Three of these close the flanks of a diesel pump's steel housing, and in each a 7 mm plunger presses fuel to 1,600 bar, with peaks of 2,000. Measured from the joint face and the plunger's axis, the plunger's top moves between 5 and 11 mm above the face; its spring, 22 mm outside and 17.6 mm inside, works below in a 24 mm pocket; fuel arrives 20.5 mm ahead of the axis and leaves 20 mm behind it through a metal seal ring; four M8 screws stand 14.5 mm to each side, 20.5 mm ahead and 25.5 mm behind. It also houses an inlet valve plate, 16.3 mm wide and 5 mm thick, under an M18 x 1.5 plug 12 mm long, and a 4 mm outlet ball with spring under an M10 x 1 plug; the room is 46 mm wide and ends 34 mm ahead, and 600,000 are needed a year.

Plunger and head seal by their fit alone, so the bore must be long, hard and straight. A 16 mm barrel reaches 17.5 mm below the face, inside the spring, and guides the plunger over at least 22 mm. At 1,600 bar its wall sees 160 x (8² + 3.5²) / (8² - 3.5²) = 236 MPa. The bore is open at both ends, so it can be ground right through.

I forge the head from 16MnCr5 with 5 degrees of draft, machine it and case harden it except in the two threads, which would turn brittle, and where the valve plate and seal ring bite in, then grind bore, joint face and ball seat. The inlet valve sits straight above the plunger, which keeps the dead volume small.

The outlet passage leaves sideways, 9.2 mm above the face, to a 60 degree seat that tools reach from the rear. The delivery drilling enters the ball's room off centre to ease the notch. Its edges still need a pulse test.

The part in CadQuery (millimetres):

```python
"""Cylinder head."""

from math import radians, tan
import cadquery as cq

PLAY = 0.04  # play of the spigot in its pocket
M8_CLEAR = 9
LEAD_IN = 0.5
POCKET_D = 24
SUCTION_AT = -20.5
DELIVERY_AT = 20
DRILLING_D = 3
HEAD_W, HEAD_FRONT, HEAD_REAR, HEAD_PARTING, FORGE_DRAFT = 43, -30, 34, 4, 5
HEAD_SEAT, HEAD_RIB, HEAD_TOP, HEAD_BLOCK_FRONT, RIB_STEP = 9.5, 15, 18, -10, -23.5
HEAD_BOLTS, HEAD_BOLT_SEAT_D = [(x, y) for y in (-20.5, 25.5) for x in (-14.5, 14.5)], 14  # they fit one way round only
BOSS_D, BOSS_TOP = 26, 30
BARREL_D, BARREL_L, SPRING_SEAT, SPRING_GUIDE = 16, 17.5, 4.5, (17, 7.5)
PLUNGER_D = 7
PUMP_ROOM = (8, 5.5)
VALVE_FLOOR = 13
INLET_HOLE = ((19, 4), (18, 14.7), (16.5, BOSS_TOP - VALVE_FLOOR))  # M18 x 1.5
OUTLET_HEIGHT = 9.2
OUTLET_SEAT = (3.8, 11)
OUTLET_D = 3
DELIVERY_D = 2.5
OUTLET_HOLE = ((10, 9), (9, 11), (5.5, HEAD_REAR - OUTLET_SEAT[1]))


def mouth(start, toward):
    """The place where a drilling begins: Z points out of it."""
    return cq.Location(cq.Plane(start, normal=cq.Vector(start) - cq.Vector(toward)))


def run(start, end, d, share=1):
    """A drilling that goes this share of the way from one point to another."""
    return mouth(start, end), d, round(share * (cq.Vector(end) - cq.Vector(start)).Length, 1)


OUTLET = cq.Location((0, HEAD_REAR, OUTLET_HEIGHT), (1, 0, 0), -90)
HEAD_DRILLINGS = [(mouth((0, SUCTION_AT, 0), (0, -8, VALVE_FLOOR + 2)), DRILLING_D, 21),
                  run((0, DELIVERY_AT, 0), (1.3, DELIVERY_AT - 1, OUTLET_HEIGHT), DELIVERY_D)]  # it enters the ball's room off centre, which eases the notch
DRILL_POINT = tan(radians(31))  # depth of a 118 degree point for each millimetre of radius


def turned(profile):
    """A round piece from its half section: radius and height."""
    return cq.Workplane("XZ").polyline(profile).close().revolve(360, (0, 0, 0), (0, 1, 0))


def sink(place, *steps):
    """A stepped hole, given as diameters and depths, down from a place."""
    profile, level = [(0, 0)], 0
    for d, depth in steps:
        profile += [(d / 2, level), (d / 2, -depth)]
        level = -depth
    return turned([*profile, (0, level)]).val().moved(place)


def drilling(place, d, length, above=1):
    """A hole that ends in the drill's point."""
    return turned([(0, above), (d / 2, above), (d / 2, -length), (0, -length - d / 2 * DRILL_POINT)]).val().moved(place)


def lead_in(place, d, width=LEAD_IN, angle=30):
    """A chamfer at the mouth of a bore."""
    depth = width / tan(radians(angle))
    return turned([(0, 0), (d / 2 + width, 0), (d / 2, -depth), (0, -depth)]).val().moved(place)


def rounded(width, length, corner):
    """A rectangle with rounded corners."""
    return cq.Sketch().rect(width, length).vertices().fillet(corner)


def make_head_forging():
    """The head's plate, block, rib and boss as forged."""
    pads = [(HEAD_W, HEAD_FRONT, HEAD_REAR, HEAD_SEAT + 1, 6), (HEAD_W - 0.4, HEAD_BLOCK_FRONT - 1, HEAD_REAR - 0.2, HEAD_TOP, 6),
            (12.5, HEAD_FRONT + 2, 0, HEAD_RIB, 4.5), (12.9, RIB_STEP, 0, HEAD_TOP, 4.5)]
    forging = (
        cq.Workplane("XY", origin=(0, (HEAD_FRONT + HEAD_REAR) / 2, HEAD_PARTING))
        .placeSketch(rounded(HEAD_W, HEAD_REAR - HEAD_FRONT, 6))
        .extrude(-HEAD_PARTING, taper=FORGE_DRAFT)
    )
    for width, front, rear, top, corner in pads:
        pad = (
            cq.Workplane("XY", origin=(0, (front + rear) / 2, HEAD_PARTING))
            .placeSketch(rounded(width, rear - front, corner))
            .extrude(top - HEAD_PARTING, taper=FORGE_DRAFT)
            .faces(">Z").edges().fillet(1.5)
        )
        forging = forging.union(pad)
    boss = (
        cq.Workplane("XY", origin=(0, 0, HEAD_SEAT))
        .circle(BOSS_D / 2 + 3.2)
        .extrude(BOSS_TOP - HEAD_SEAT, taper=FORGE_DRAFT)
    )
    return forging.union(boss)


HEAD_SPIGOT_R = (POCKET_D - PLAY) / 2
BARREL = [(BARREL_D / 2 - 0.5, -BARREL_L), (BARREL_D / 2, 0.5 - BARREL_L), (BARREL_D / 2, -SPRING_GUIDE[1] - 1), (SPRING_GUIDE[0] / 2, -SPRING_GUIDE[1]),
          (SPRING_GUIDE[0] / 2, -SPRING_SEAT), (HEAD_SPIGOT_R - LEAD_IN, -SPRING_SEAT), (HEAD_SPIGOT_R, 1 - SPRING_SEAT), (HEAD_SPIGOT_R, 0)]

seat_d, seat_y = OUTLET_SEAT

boss_turning = (
    cq.Workplane("XY", origin=(0, 0, HEAD_TOP))
    .circle(HEAD_W / 2)
    .circle(BOSS_D / 2)
    .extrude(BOSS_TOP - HEAD_TOP)
)
bolt_holes = cq.Workplane("XY").pushPoints(HEAD_BOLTS).circle(M8_CLEAR / 2).extrude(HEAD_SEAT)
bolt_seats = (
    cq.Workplane("XY", origin=(0, 0, HEAD_SEAT))
    .pushPoints([(x + (6 if x > 0 else -6), y + (6 if y > 0 else -6)) for x, y in HEAD_BOLTS])
    .placeSketch(rounded(HEAD_BOLT_SEAT_D + 12, HEAD_BOLT_SEAT_D + 12, HEAD_BOLT_SEAT_D / 2))
    .extrude(HEAD_TOP)
)

head = (
    make_head_forging()
    .cut(boss_turning)
    .union(turned([(0, -BARREL_L), *BARREL, (0, 0)]))
    .cut(bolt_holes)
    .cut(bolt_seats)
    .cut(sink(cq.Location((0, 0, BOSS_TOP)), *INLET_HOLE, (PLUNGER_D, BOSS_TOP + BARREL_L)))
    .cut(drilling(cq.Location((0, 0, VALVE_FLOOR)), PUMP_ROOM[0], VALVE_FLOOR - PUMP_ROOM[1]))
    .cut(sink(OUTLET, *OUTLET_HOLE, (OUTLET_D, HEAD_REAR)))
    .cut(lead_in(OUTLET * cq.Location((0, 0, seat_y - HEAD_REAR)), OUTLET_D, (seat_d - OUTLET_D) / 2))
    .cut(lead_in(cq.Location((0, 0, BOSS_TOP)), INLET_HOLE[0][0]))
)
for hole in HEAD_DRILLINGS:
    head = head.cut(drilling(*hole, above=2))

result = head
```
